The fixed friction face of a motor's spring-applied brake is a plate between a flat aluminium pad and the brake disc. The disc rubs on it between 62 and 74 mm diameter, pressed by 580 N, and leaves up to 9 N m in it. All positions are from the brake's axis: a turning hub of 36 mm passes through the middle; six spacers, 9 mm across, stand on the disc side every 60 degrees on an 84 mm circle; at 0, 120 and 240 degrees M5 screws pass through to the housing, and at 60, 180 and 300 degrees M3 countersunk screws with 6.7 mm heads enter from the pad side and may not stand proud. Posts around it leave a circle of 94.1 mm, and 6,000 plates are needed each year.

Both faces have to be flat and parallel, one to rub and the other to lie on the pad, so the plate is C45, blanked in one stroke and ground on both sides to 2.8 mm. The thickness comes from the screws: a 6.8 mm countersink is 1.7 mm deep and leaves 1.1 mm under the M3 heads, which end just below the face.

The rim is 93 mm, so its blanked edge stays 0.55 mm clear of the posts and need not be turned. The 40 mm bore clears the hub by 2 mm all round.

The M5 holes are 5.8 mm and leave only 1.6 mm to the rim. That is less than the plate's thickness and too little to pierce cleanly, so all six holes are drilled in a jig after blanking. Tumbling removes the burrs before grinding.

The part in CadQuery (millimetres):

```python
"""Counterplate."""

import math
import cadquery as cq

BRAKE_PCD = 84
PLATE_D = 93  # the blanked rim stays clear of the posts around it
COUNTER_T = 2.8
COUNTER_BORE = 40
COUNTER_HOLE = 5.8
SUNK_HOLE = 3.4
COUNTERSINK = 6.8
BRAKE_ANGLES = (0, 120, 240)
SPACER_ANGLES = (60, 180, 300)


def polar(radius, angle):
    return radius * math.cos(math.radians(angle)), radius * math.sin(math.radians(angle))


BRAKE_SCREWS = [polar(BRAKE_PCD / 2, a) for a in BRAKE_ANGLES]
SPACERS = [polar(BRAKE_PCD / 2, a) for a in SPACER_ANGLES]


plate = (
    cq.Workplane("XY")
    .circle(PLATE_D / 2)
    .circle(COUNTER_BORE / 2)
    .pushPoints(BRAKE_SCREWS)
    .circle(COUNTER_HOLE / 2)
    .extrude(COUNTER_T)
)

# countersunk from the underside; the YX plane faces down and swaps x and y
result = (
    plate.copyWorkplane(cq.Workplane("YX"))
    .pushPoints([(y, x) for x, y in SPACERS])
    .cskHole(SUNK_HOLE, COUNTERSINK, 90)
)
```
